Close the top and front of a vacuum oven's cabinet, 577 mm deep, 635 wide, 553 high, over a 168 mm bay of warm mains controls at the service side. From that side and the underside, the front takes a trim 399 mm square with 17 mm lips, centred 401 across, 276.5 up; a 112 x 480 control plate with M16 valves 110 and 200 up, shafts 248, 280 and 360 up, all 84 across, lamps at (60, 420) and (60, 455) and a 22 x 30 switch at (106, 455); and M5 hinge screws 570 and 605 across, 31.2 and 521.8 up, into tapped angles behind. The bay's partition, behind the front, takes 4.2 mm tapping screws 153 across, 56.5 and 496.5 up, and the door latch's M5 screws 153 across, 262.5 and 290.5 up; an M4 earth stud sits 100 across, 70 up. An M20 gauge fitting stands on top, 309 back, 144 across, screwed panels close sides and rear, 63.5 mm base walls meet the lower corners, and 100 N may push the open door 400 mm beyond the far side; 600 a year.

Top and front are one sheet of 1.2 mm DC01, turret punched, folded and powder coated, so the edge that faces the user is a fold and not a seam. Both run into side flanges 63.5 mm wide, which stiffen the sheet and give the side panels a seat. The flanges meet each other and the base in 45° mitres. A 22 mm lip at the rear takes the back panel's screws.

The opening for the trim is 401 mm square. That leaves 1 mm all round, which the lips cover.

Over the control bay, three rows of 47 slots let the warm air out. They are 3.4 mm wide, too narrow for a finger to reach the mains parts.

A 100 N push on the open door tips each hinge about the cabinet's far edge with 50 × 0.4 = 20 N m. The inner screw, 65 mm from that edge, may have to hold 20 / 0.065 = 310 N. Thin sheet shouldn't carry that on a thread, so the hinge holes are plain, 6.4 mm, and the screws clamp the sheet against the tapped angles.

The model, in build123d:

```python
"""Shell. Top and front in one sheet, with side flanges that meet in mitres.

x runs back from the front, y across from the service side, and z up from the floor, which lies 15 mm (the feet) below the cabinet's underside.
"""

from build123d import *

SHEET = 1.2
BEND = 2 * SHEET  # outside radius of the cabinet's folds
CAB_D, CAB_W, CAB_H = 577, 635, 553
FOOT_H = 15
BOTTOM, TOP, MID_Z = FOOT_H, FOOT_H + CAB_H, FOOT_H + CAB_H / 2
SIDE_FLANGE, MITRE_GAP = 63.5, 0.5
LIP = 22
PILOT, CLEAR = 3.3, 5  # holes for the 4.2 tapping screws
STUD_D = 4
CLINCH = {4: (5.4, 7.9, 2), 5: (6.4, 8.7, 2), 6: (8.7, 11, 4)}  # thread: hole, body, height
VENT_W, VENT_L, VENT_PITCH, VENT_ROW_PITCH, VENT_COUNT, VENT_ROWS = 3.4, 19, 9.9, 29, 47, 3
VENT_MIDDLE = (305.5, 86.5)
PANEL_H = 459
PANEL_SCREW_X, PANEL_SCREW_PITCH, PANEL_SCREW_EDGE = 316, 203, 7
PANEL_SCREWS = [(PANEL_SCREW_X + k * PANEL_SCREW_PITCH, MID_Z + s * (PANEL_H / 2 - PANEL_SCREW_EDGE)) for s in (1, -1) for k in (-1, 0, 1)]
EDGE_YS = [CAB_W / 2 + k * 180 for k in (-1.5, -0.5, 0.5, 1.5)]
FRONT_SCREWS = [(y, BOTTOM + 10) for y in (30, 190, 350, 510)]
BACK_TOP_SCREWS = [(y, TOP - 13) for y in EDGE_YS]
PARTITION_Y = 168
PARTITION_SCREW_Y = PARTITION_Y - 15
PARTITION_FRONT_SCREWS = [(PARTITION_SCREW_Y, MID_Z + s * 220) for s in (-1, 1)]
DOOR_W = 450
AXIS_Y = 401
PIVOT_INSET = 8
PIVOT_Y = AXIS_Y + DOOR_W / 2 - PIVOT_INSET
HINGE_SCREW_YS = (-48, -13)
BACKING_SCREW = 30
BACKING_Z = CAB_H / 2 - SHEET
HINGE_SCREWS = [(PIVOT_Y + y, MID_Z + s * (BACKING_Z - BACKING_SCREW)) for s in (1, -1) for y in HINGE_SCREW_YS]
KEEPER_SCREWS = [(PARTITION_SCREW_Y, MID_Z + s * 14) for s in (-1, 1)]
TRIM = 399
TRIM_SCREWS = [p for a in (-1, 1) for b in (-1, 1) for p in ((a * 209, b * 110), (b * 110, a * 209))]
GAUGE_AT = (309, 144)
BOSS_THREAD = 20
BONNET_THREAD = 16
CONTROL_Y = 84
FASCIA_SCREWS = [(CONTROL_Y + a * 46, MID_Z + b * 230) for a in (-1, 1) for b in (-1, 1)]
VALVE_ZS = {"vent": 125, "vacuum": 215}
BONNET_HOLE, SPINDLE_HOLE = BONNET_THREAD + 0.5, 10
THERMOSTAT_Z = 375
THERMOSTAT_SCREW = 14
LIMITER_Z = 295
DIAL_ZS = (THERMOSTAT_Z, LIMITER_Z)
RESET_DROP = 32
RESET_AT = (CONTROL_Y, LIMITER_Z - RESET_DROP)
SWITCH_AT = (CONTROL_Y + 22, 470)
SWITCH_W = 22
SWITCH_H = 30
LAMP_AT = (CONTROL_Y - 24, SWITCH_AT[1])
LAMP_D = 12.7
TRIP_LAMP_AT = (LAMP_AT[0], 435)
SHELL_EARTH = (100, 85)
X, Y, Z = Vector(1, 0, 0), Vector(0, 1, 0), Vector(0, 0, 1)
CUT = Mode.SUBTRACT


def at_x(x):
    """The plane across x; its sketch axes are y and z."""
    return Plane.YZ.offset(x)


def at_y(y):
    """The plane across y; its sketch axes are x and z."""
    return Plane.XZ.offset(-y)


def at_z(z):
    return Plane.XY.offset(z)


def folded(plane, line, t=SHEET, r=None):
    """Section of a sheet with square folds of inside radius r: one face follows the line, the metal lies to its left."""
    r, face = r or t, [Vector(p) for p in line]
    lefts = [Z.cross(b - a).normalized() for a, b in zip(face, face[1:])]
    back = [face[0] + lefts[0] * t, *(p + (a + b) * t for p, a, b in zip(face[1:], lefts, lefts[1:])), face[-1] + lefts[-1] * t]
    with BuildSketch(plane) as section:
        Polygon(*face, *reversed(back), align=None)
        for k, (a, b) in enumerate(zip(lefts, lefts[1:]), 1):
            outside, inside = (face[k], back[k]) if a.cross(b).Z > 0 else (back[k], face[k])
            fillet(section.vertices().sort_by_distance(inside)[0], r)
            fillet(section.vertices().sort_by_distance(outside)[0], r + t)
    return section.sketch


def trough(plane, u0, u1, v0, v1, t=SHEET, r=None):
    """Section of a U, sized outside: its web lies at v0 from u0 to u1, its legs end at v1."""
    line = [(u0, v1), (u0, v0), (u1, v0), (u1, v1)]
    return folded(plane, line if v1 > v0 else line[::-1], t, r)


def outline(plane, corners):
    """A polygon; a corner with a third number is rounded to that radius."""
    with BuildSketch(plane) as sketch:
        Polygon(*[c[:2] for c in corners], align=None)
        for u, v, r in (c for c in corners if len(c) == 3):
            fillet(sketch.vertices().sort_by_distance((u, v, 0))[0], r)
    return sketch.sketch


def patch(plane, u0, u1, v0, v1):
    return rectangles(plane, [((u0 + u1) / 2, (v0 + v1) / 2)], abs(u1 - u0), abs(v1 - v0))


def rectangles(plane, places, w, h, r=0):
    with BuildSketch(plane) as sketch:
        with Locations(*places):
            RectangleRounded(w, h, r) if r else Rectangle(w, h)
    return sketch.sketch


def vents(plane, middle, count, rows):
    with BuildSketch(plane) as sketch:
        with Locations(middle), GridLocations(VENT_PITCH, VENT_ROW_PITCH, count, rows):
            SlotOverall(VENT_L, VENT_W, rotation=90)
    return sketch.sketch


def holes(plane, places, d, depth=4):
    """Holes square to a plane in the piece being built, that deep to each side."""
    with Locations(plane), Locations(*places):
        Hole(d / 2, depth)


edge, gap = BEND + MITRE_GAP, MITRE_GAP
with BuildPart() as part:
    extrude(trough(at_x(edge), 0, CAB_W, TOP, TOP - SIDE_FLANGE), CAB_D - BEND - edge, X)
    extrude(outline(at_y(0), [(gap, TOP), (gap, TOP - SIDE_FLANGE), (gap + SIDE_FLANGE, TOP - SIDE_FLANGE)]), CAB_W, Y, mode=CUT)
    with BuildPart():
        extrude(folded(at_z(BOTTOM + edge), [(SIDE_FLANGE, CAB_W), (0, CAB_W), (0, 0), (SIDE_FLANGE, 0)]), CAB_H - 2 * edge, Z)
        for z, way in ((TOP - gap, -1), (BOTTOM + gap, 1)):
            extrude(outline(at_y(0), [(0, z), (SIDE_FLANGE, z), (SIDE_FLANGE, z + way * SIDE_FLANGE)]), CAB_W, Y, mode=CUT)
    extrude(folded(at_y(BEND), [(CAB_D, TOP - LIP), (CAB_D, TOP), (0, TOP), (0, BOTTOM + edge)]), CAB_W - 2 * BEND, Y)
    for y in (0, CAB_W - SHEET):
        extrude(patch(at_y(y), CAB_D - BEND, CAB_D, TOP - SIDE_FLANGE, TOP - edge), SHEET, Y)
        holes(at_y(y), PANEL_SCREWS[:3], PILOT)
    extrude(vents(at_z(TOP), VENT_MIDDLE, VENT_COUNT, VENT_ROWS), SHEET, -Z, mode=CUT)
    holes(at_z(TOP), [GAUGE_AT], BOSS_THREAD + 0.5)
    # The front's openings
    extrude(rectangles(at_x(0), [(AXIS_Y, MID_Z)], TRIM + 2, TRIM + 2), SHEET, X, mode=CUT)
    extrude(rectangles(at_x(0), [SWITCH_AT], SWITCH_W + 6, SWITCH_H + 6, 2), SHEET, X, mode=CUT)
    holes(at_x(0), [LAMP_AT, TRIP_LAMP_AT], LAMP_D + 8)
    holes(at_x(0), [(CONTROL_Y, z) for z in VALVE_ZS.values()], BONNET_HOLE)
    holes(at_x(0), [RESET_AT, *[(CONTROL_Y, z) for z in DIAL_ZS]], SPINDLE_HOLE)
    holes(at_x(0), [(CONTROL_Y + s * THERMOSTAT_SCREW, z) for z in DIAL_ZS for s in (-1, 1)] + FRONT_SCREWS + PARTITION_FRONT_SCREWS, CLEAR)
    holes(at_x(0), [(AXIS_Y + y, MID_Z + z) for y, z in TRIM_SCREWS], PILOT)
    holes(at_x(0), FASCIA_SCREWS, CLINCH[4][0])
    holes(at_x(0), HINGE_SCREWS + KEEPER_SCREWS, CLINCH[5][0])
    holes(at_x(0), [SHELL_EARTH], STUD_D)
    holes(at_x(CAB_D), BACK_TOP_SCREWS, PILOT)

result = part.part
```
